Two of these sit back to back under a carrier, 200 a year. Each houses a motor. Positions run along its axis from the machine's middle; the axis is 168 mm above the floor, and 40 mm must stay clear.

Stator: 190 mm across, 80 to 108, windings 7.5 mm longer at each end, one 6 mm key standing 3 mm proud. It makes 17 Nm and must stay tight to 110 °C. Front shield: 190 mm spigot, seat at 120. Rear shield: 215.9 mm across, seat at 68. Six M6 tie screws on a 204 mm circle join both shields. A 127 mm brake fills the space behind, closed at 12 by a cover with six M5 screws on a 228 mm circle. A 17 mm lead leaves at 38 through an M25 gland with a 10 mm thread. A 2 mm rubber band, 36 wide, bridges both casings. Each joint needs one 4 mm dowel, and its faces get flange sealant. Mud, water.

The casing must centre the motor, carry its heat away and keep water out. I turn it from 6061, which conducts well and is light.

The outside is 244 mm, which leaves 46 mm to the floor. The stator's seat is 189.8 mm, 0.2 mm tight. At 150 °C the casing grows by 0.58 mm and slips over; in service, aluminium outgrows steel by 0.0022 mm a degree, so the grip lasts to about 110 °C. Beyond that a broached keyway takes the torque.

The stator stops at a 182 mm shoulder. In front, a 190.12 mm mouth centres the front shield; behind, a 216 mm bore takes rear shield and brake.

That bore leaves a 12 mm wall at the gland, enough for its thread, with a 36 mm spot face for its seal. The last 6 mm outside are 2 mm lower, so the band lies flush between two shoulders. Dowel holes are 3.98 mm, for a press fit.

The part in CadQuery (millimetres):

```python
"""Motor casing."""

from math import cos, radians, sin
import cadquery as cq

DRUM_D, BAND_W, BAND_T = 244, 36, 2
CASING_U, SKIRT_D, SKIRT_U = (12, 120), 216, 68
STATOR_D = 190
STACK_U = (80, 108)
STATOR_FIT, STATOR_KEY_SUNK = 0.2, 3  # shrunk into the casing at 150 C, it stays tight to 110 C; the key clocks it and takes the torque beyond
SPIGOT_PLAY = 0.12
PIN_D = 4
PIN_SUNK = 8
PIN_FIT = 0.02
TIE_R = 102
COVER_R = 114
GLAND_U = 38
GLAND_SEAT_R = 120
COVER_THREAD = 12
GLAND_SEAT_D = 36
KEY_W = 6
GLAND_D = 25
CLEAR = {3: 3.4, 4: 4.5, 5: 5.5, 6: 6.6, 8: 9, 10: 11, 12: 13.5}


def half_section(points):
    """The half section (radius, z) of a round piece; a third number chamfers that corner."""
    corners = []
    for before, p, after in zip([points[-1], *points], points, [*points[1:], points[0]]):
        here = cq.Vector(*p[:2])
        corners += [here + (cq.Vector(*q[:2]) - here).normalized() * p[2] for q in (before, after)] if len(p) > 2 else [here]
    return cq.Workplane("XZ").polyline([(c.x, c.y) for c in corners]).close()


def bolt_circle(r, count, start=0):
    return [(r * cos(radians(start + 360 * k / count)), r * sin(radians(start + 360 * k / count))) for k in range(count)]


TIES = bolt_circle(TIE_R, 6, 30)
COVER_SCREWS = bolt_circle(COVER_R, 6, 30)
CASING_PINS = [(-COVER_R, CASING_U[0], -1), (-TIE_R, SKIRT_U, -1), (-TIE_R, CASING_U[1], 1)]
STATOR_KEYWAY_R = STATOR_D / 2 + KEY_W - STATOR_KEY_SUNK + 0.3

r, mouth, seat, (rear, front) = DRUM_D / 2, (STATOR_D + SPIGOT_PLAY) / 2, (STATOR_D - STATOR_FIT) / 2, CASING_U
part = half_section([(SKIRT_D / 2, rear, 1), (r - BAND_T, rear, 0.5), (r - BAND_T, BAND_W / 2), (r, BAND_W / 2, 0.5), (r, front, 1), (mouth, front, 1), (mouth, STACK_U[1] + 2), (seat, STACK_U[1]),
                     (seat, STACK_U[0]), (STATOR_D / 2 - 4, STACK_U[0]), (STATOR_D / 2 - 4, SKIRT_U), (SKIRT_D / 2, SKIRT_U)]).revolve(360, (0, 0, 0), (0, 1, 0))

part = part.cut(cq.Workplane("XY", origin=(0, 0, SKIRT_U)).box(STATOR_KEYWAY_R, KEY_W, front - SKIRT_U, centered=(False, True, False)))

for x, u, way in CASING_PINS:
    pin_seat = cq.Workplane("XY", origin=(x, 0, u))
    part = part.cut(pin_seat.circle((PIN_D - PIN_FIT) / 2).extrude(-way * PIN_SUNK))
    part = part.cut(pin_seat.circle((PIN_D - 0.2) / 2).extrude(-way * (PIN_SUNK + 2)))

part = part.cut(cq.Workplane("XY", origin=(0, 0, front)).pushPoints(TIES).circle(CLEAR[6] / 2).extrude(SKIRT_U - front))

cover_face = cq.Workplane("XY", origin=(0, 0, rear))
part = part.cut(cover_face.pushPoints(COVER_SCREWS).circle(2.5).extrude(COVER_THREAD))  # M5
part = part.cut(cover_face.pushPoints(COVER_SCREWS).circle(2.1).extrude(COVER_THREAD + 3))

gland = cq.Workplane("YZ", origin=(r, 0, GLAND_U))
part = part.cut(gland.circle(GLAND_SEAT_D / 2).extrude(GLAND_SEAT_R - r))  # M25 x 1.5 on a spot face
part = part.cut(gland.circle(GLAND_D / 2).extrude(-20))

result = part
```
